The deck joins a laboratory shaker's cabinet, drive and electrics to the steel frame beneath. Positions are (distance behind the cabinet's front, distance from its left side), in mm.

- Outline: inside the cabinet's 686 × 1270.
- Frame below: 36 to 650 back, 50 to 1220 across.
- Cabinet feet, screwed from below: 16 and 1254 across, 68 to 618 back every 137.5; 22 and 670 back, 84 to 1114 across every 206.
- Four 32 mm square posts at 26 and 660 back, 22 and 1248 across, press with 1 kN each.
- Bearing housing centred at (282, 500): M8 threads 83 in front of its centre and 45 either side, repeated at 120° and 240°.
- Motor bracket centred at (392, 706): M6 slots at ±72, ±20, tightened from above.
- Electrics bracket: M4 screws from above at 185, 355 and 525 back, 1089 across.
- An unbalanced drive pulls sideways with 580 N.
- 400 a year.

Cabinet, drive and electrics all bolt to one level, so the deck is a flat plate: 676 × 1260 × 4 mm, laser-cut from S235, welded to the frame and then powder-coated. Housing and motor share it, so the belt's pull closes within the plate.

The posts set the outline. It reaches 1 mm past their side faces and stays 5 mm inside the cabinet. They stand 28 mm outside the frame, so each bends the overhang with 1,000 × 28 = 28 N·m. How widely the plate spreads that is to be load-tested.

The 22 cabinet screws pass 5.5 mm holes outside the frame, where a driver reaches them from below. Six 9 mm holes take the housing's bolts. Four 8.7 mm holes take M6 press nuts, so the motor can be slid and tightened from above. The electrics bracket gets M4 threads cut in the plate, where 4 mm gives nearly six turns. These are masked from the powder.

The model, in OpenSCAD:

```openscad
// Deck. The cabinet's front is x = 0 and x points forward, so distances behind the front are negative here.
// y runs from the cabinet's left side, and z up from the floor.

$fn = 96;

CLEAR_4_8 = 5.5;  // hole for a 4.8 screw
CLEAR_8 = 9;      // hole for an M8 screw
EDGE_BREAK = 0.3; // by hand, on the open cut edges of pieces that are too large to tumble
CLINCH_6 = 8.7;   // shank of an M6 clinch nut
DEPTH = 686;
WIDTH = 1270;
DECK_Z = 140;
X_MID = -DEPTH / 2;
DECK_T = 4;
DECK_INSET = 5;
DECK_R = 3;
DECK_SCREWS = [
    for (y = [16, WIDTH - 16], k = [-2:2]) [X_MID + k * 137.5, y],
    for (x = [16 - DEPTH, -22], k = [0:5]) [x, 84 + k * 206]
];
MID = 500;
SHAFT_CIRCLE = 110;
DRIVE_X = -282;
CAST_X = SHAFT_CIRCLE / 2 + 28;
CAST_Y = 45;
CAST_HOLES = [
    for (a = [0, 120, 240], s = [-1, 1])
        [CAST_X * cos(a) - s * CAST_Y * sin(a), CAST_X * sin(a) + s * CAST_Y * cos(a)]
];
BELT_CENTRES = 206;
MOUNT_SLOTS = [for (a = [-1, 1], b = [-1, 1]) [a * 72, b * 20]];
MAIN = [DRIVE_X - SHAFT_CIRCLE, MID];
MOTOR = MAIN + [0, BELT_CENTRES];
CHASSIS_X = [-560, -150];
CHASSIS_Y = 1075;
CHASSIS_SCREWS = [for (k = [-1:1]) [(CHASSIS_X[0] + CHASSIS_X[1]) / 2 + k * 170, CHASSIS_Y + 14]];
HOUSING_BOLTS = [for (p = CAST_HOLES) [DRIVE_X, MID] + p];
MOUNT_SCREWS = [for (p = MOUNT_SLOTS) MOTOR + p];

eps = 1;

// A plate with round corners and broken edges, top and bottom.
module plate() {
    inset = DECK_INSET + DECK_R;
    hull()
        for (x = [inset - DEPTH, -inset], y = [inset, WIDTH - inset])
            translate([x, y, DECK_Z - DECK_T]) {
                cylinder(r = DECK_R - EDGE_BREAK, h = DECK_T);
                translate([0, 0, EDGE_BREAK])
                    cylinder(r = DECK_R, h = DECK_T - 2 * EDGE_BREAK);
            }
}

module holes(points, d) {
    for (p = points)
        translate([p[0], p[1], DECK_Z - DECK_T - eps])
            cylinder(d = d, h = DECK_T + 2 * eps);
}

difference() {
    plate();
    holes(DECK_SCREWS, CLEAR_4_8);
    holes(HOUSING_BOLTS, CLEAR_8);
    holes(MOUNT_SCREWS, CLINCH_6);
    holes(CHASSIS_SCREWS, 4);
}
```
